The first gear of a miniature reducer sits on a motor shaft and drives a plastic wheel. Heights are from the motor's nose face.
- Shaft: 0.6 mm diameter, ending at 1.7 mm with a 0.1 mm chamfer. A straight knurl, 0.62 mm over its crests, runs from 0.2 to 1.2 mm.
- Mating wheel: 62 teeth, module 0.15, 20° pressure angle, profile shift −0.7. Its tip diameter is 9.44 mm and its root diameter 8.75 mm.
- The wheel's axis is 5.25 mm away, and its teeth lie between 0.6 and 1.2 mm.
- Ratio: 7.75:1.
- Motor: 0.33 mN·m at stall, 52,500 rpm, reversing often.
- It must neither slip on the shaft nor touch the nose.
- Quantity: 200,000 a year.

62 teeth at 7.75:1 leave 8 on the pinion. So few would be undercut at standard proportions, so the profile is shifted out by 0.7, which balances the wheel's −0.7 and keeps the 5.25 mm centres. The tip diameter is 1.64 mm and the root 0.97 mm, which leaves about 0.05 mm of clearance at both roots.

With a 0.6 mm bore, only 0.185 mm of wall remains under the teeth. Plastic that thin would creep loose on a press fit, so the pinion is brass. Drawn pinion wire already has the teeth; a lathe faces, drills and parts it.

The plain shaft end centres the bore and the knurl bites by 0.02 mm on the diameter. A length of 1.5 mm covers the whole knurl, overlaps the wheel on both sides and leaves 0.2 mm to the nose. The tooth load is small: 0.33 mN·m / 0.6 mm = 0.55 N.

CAD program (CadQuery, mm):

```python
"""Motor pinion. Pressed over the knurl, flush with the end of the motor's shaft.
z = 0 is its end toward the motor, 0.2 mm above the nose face."""

from math import acos, cos, degrees, pi, radians, sin, tan
import cadquery as cq

STAGE_1 = (0.15, (8, 0.7, 1.64, 0.97, 0.06), (62, -0.7, 9.44, 8.75, 0.07))
PRESSURE_ANGLE, BACKLASH = 20, 0.02  # half comes off these teeth; the wheel's are thinned by 0.04, so the centred mesh has 0.05, and the bearings' play adds to it
PINION_FACE = 1.5
MOTOR_SHAFT_D = 0.6


def polar(r, angle):
    return r * cos(radians(angle)), r * sin(radians(angle))


def involute_teeth(z, module, gear, gap_behind, thinning):
    """A spur gear's outline with rounded roots. A tooth points to +x; or a gap to -x, where the mate stands on that side."""
    count, shift, tip_d, root_d, round_h = gear
    alpha, step, first = radians(PRESSURE_ANGLE), 360 / count, gap_behind * (180 + 180 / count)
    base_r, tip_r, root_r = module * count / 2 * cos(alpha), tip_d / 2, root_d / 2
    foot_r = root_r + round_h
    start_r = max(base_r, foot_r)

    def half(r):
        roll = acos(min(base_r / r, 1))
        return degrees((pi / 2 + 2 * shift * tan(alpha) - (BACKLASH / 2 + thinning) / module) / count + tan(alpha) - alpha - tan(roll) + roll)

    radii = [start_r + (tip_r - start_r) * (k / 4) ** 1.5 for k in range(5)]
    outline = cq.Workplane("XY", origin=(0, 0, z)).moveTo(*polar(foot_r, first - half(foot_r)))
    for a in (first + k * step for k in range(count)):
        rising = [polar(r, a - half(r)) for r in radii]
        falling = [polar(r, a + half(r)) for r in reversed(radii)]
        if start_r > foot_r:
            outline = outline.lineTo(*rising[0])
        outline = (
            outline.spline(rising[1:], includeCurrent=True)
            .threePointArc(polar(tip_r, a), falling[0])
            .spline(falling[1:], includeCurrent=True)
        )
        if start_r > foot_r:
            outline = outline.lineTo(*polar(foot_r, a + half(foot_r)))
        outline = outline.threePointArc(polar(root_r, a + step / 2), polar(foot_r, a + step - half(foot_r)))
    return outline.close()


def pinion_teeth(z, stage, gap_behind=False, thinning=0.0):
    module, pinion, _ = stage
    return involute_teeth(z, module, pinion, gap_behind, thinning)


result = (
    pinion_teeth(0, STAGE_1)
    .extrude(PINION_FACE)
    .faces(">Z")
    .workplane()
    .hole(MOTOR_SHAFT_D)  # the shaft's end has the lead-in
)
```
